Design the folding blade for the rotors of a cargo drone that turn counter-clockwise seen from above. Two blades share a rotor. Each pivots on a vertical 8 mm shoulder screw, 47 mm from the shaft, between a 16 mm plastic washer below and a spring washer above that leave 10.8 mm of height; the hub's seats there are 28 mm across. It must swing 130 degrees to either side by hand and be thrown straight by the spin. The next rotor's shaft is 850 mm away. Each blade lifts 37 N at 4,000 rpm in loaded hover and 64 N at 5,300 rpm. It meets rain, grit and the odd knock. Production takes 1,800 a year of this hand.

Lift at modest speed calls for a long blade, and the neighbour limits it. I end it 293 mm from the pivot, so the rotor is 680 mm across and 170 mm stays free between discs.

It is moulded in nylon with 30% glass, because the twisted shape and 1,800 blades a year repay a mould. The section's two curves meet at the edges, where the mould parts. The chord is about 30 mm at 100 mm from the pivot and 23 mm at 218 mm, while the pitch falls from nearly 17 to 13 degrees.

The eye fills the 10.8 mm height and has an 8.2 mm bore. So much plastic would sink, so a ring groove in each face cores it to a 3.6 mm web. Three hollows under the neck do the same there.

By estimate the neck bears 50 MPa at full speed; a spin test has to confirm that.

The model, in build123d:

```python
"""Blade CCW."""

import math
from build123d import *

SLIP = 0.1
ROOT_D = 28
PEDESTAL_Z = 104
SHOULDER_D = 8
SHOULDER_L = 20
TOP_PLATE_T = 3
SHOULDER_SEAT = 4
THRUST_WASHER = (16, 8.4, 1.6)
WAVE_GAP = 0.6
ROOT_GROOVE, ROOT_WEB = (7.5, 11), 3.6
DIMPLES, DIMPLE_W = [(21, 5.5, 1.8, 28), (21, 1.5, 1.5, 32), (17.5, -2.5, 0.5, 22)], 2.6  # x, y, height of the crest, length
BLADE = [(11, 16, 10, 0, 0), (20, 16, 9.5, 8, 0), (22, 41, 3, 20, -0.5), (40, 36, 3.8, 19, 0), (80, 29, 3.8, 17, -0.5), (150, 28, 3, 14, -2), (230, 22, 2.4, 12, -4),
         (292, 22, 2, 11, -5), (293, 10, 1.7, 10, -5)]
AEROFOIL = [(0.5, 0), (0.5, 0.5), (0.2, 0.8), (-0.2, 0.35), (-0.5, 0.45), (-0.5, 0)]  # control points, in shares of chord and thickness
CAMBER = 0.13  # of the control points
SHOULDER_FOOT = PEDESTAL_Z - SHOULDER_SEAT
PROP_TOP = SHOULDER_FOOT + SHOULDER_L
ROOT_FOOT = PEDESTAL_Z + THRUST_WASHER[2]
ROOT_T = PROP_TOP - TOP_PLATE_T - WAVE_GAP - ROOT_FOOT


def turned(x, y, angle):
    return tuple(Vector(x, y).rotate(Axis.Z, angle))[:2]


def outline(points, plane=Plane.XY):
    with BuildSketch(plane, mode=Mode.PRIVATE) as sketch:
        with BuildLine():
            Polyline(*points, close=True)
        make_face()
    return sketch.sketch


def span(u0, u1, v0, v1):
    """A rectangle by its edges."""
    return Face(Wire.make_polygon([(min(u0, u1), min(v0, v1)), (max(u0, u1), min(v0, v1)), (max(u0, u1), max(v0, v1)), (min(u0, u1), max(v0, v1))]))


def blade_point(row, along, up, hand):
    """A point of a section, by its shares of chord and thickness. Hand 1 leads with +y and turns counter-clockwise."""
    x, chord, thick, pitch, z = row
    y, rise = turned(along * chord, 0, pitch)
    return Vector(x, hand * y, z + rise + (up * thick + CAMBER * chord * (1 - 4 * along * along) * min(pitch / 10, 1)) / math.cos(math.radians(pitch)))


def blade_side(row, hand, side):
    """The upper or lower curve of a section, from the leading edge; the two meet on the mould's parting line."""
    return [blade_point(row, along, side * up, hand) for along, up in AEROFOIL]


def faired(sections):
    """A solid faired along control sections; each lists the control points of its curves."""
    ends = [Face(Wire([Edge.make_bezier(*curve) for curve in section])) for section in (sections[0], sections[-1])]
    return Solid(Shell([*ends, *(Face.make_bezier_surface(list(net)) for net in zip(*sections))])).fix()


def blade_root():
    """The eye, cored by a groove in each face."""
    (inner, outer), eye, face, web, lean = ROOT_GROOVE, SHOULDER_D / 2 + SLIP, ROOT_T / 2, ROOT_WEB / 2, 0.15
    half = [(ROOT_D / 2 - lean, face), (outer, face), (outer - lean, web), (inner + lean, web), (inner, face), (eye, face)]
    return Solid.revolve(outline([(ROOT_D / 2, 0), *half, *((r, -z) for r, z in half[::-1])], Plane.XZ).face(), 360, Axis.Z).rotate(Axis.Z, 90)


def blade_dimples(hand):
    """Three lens-shaped hollows under the thick neck, so that it moulds without a void. They leave 3 mm above them and run out at both ends."""
    dimples = []
    for x, y, crest, long in DIMPLES:
        with BuildPart(mode=Mode.PRIVATE) as lens:
            with BuildSketch(Plane.YZ):
                Ellipse(DIMPLE_W / 2, long / 2)
                add(span(-DIMPLE_W, DIMPLE_W, 0, long), mode=Mode.SUBTRACT)
            revolve(axis=Axis.Y)
        dimples.append(Pos(x, hand * y, crest - long / 2) * lens.part.solid())
    return dimples


hand = 1

with BuildPart() as part:
    add(blade_root())
    add(faired([[blade_side(row, hand, 1), blade_side(row, hand, -1)] for row in BLADE]))
    add(blade_dimples(hand), mode=Mode.SUBTRACT)

result = part.part
```
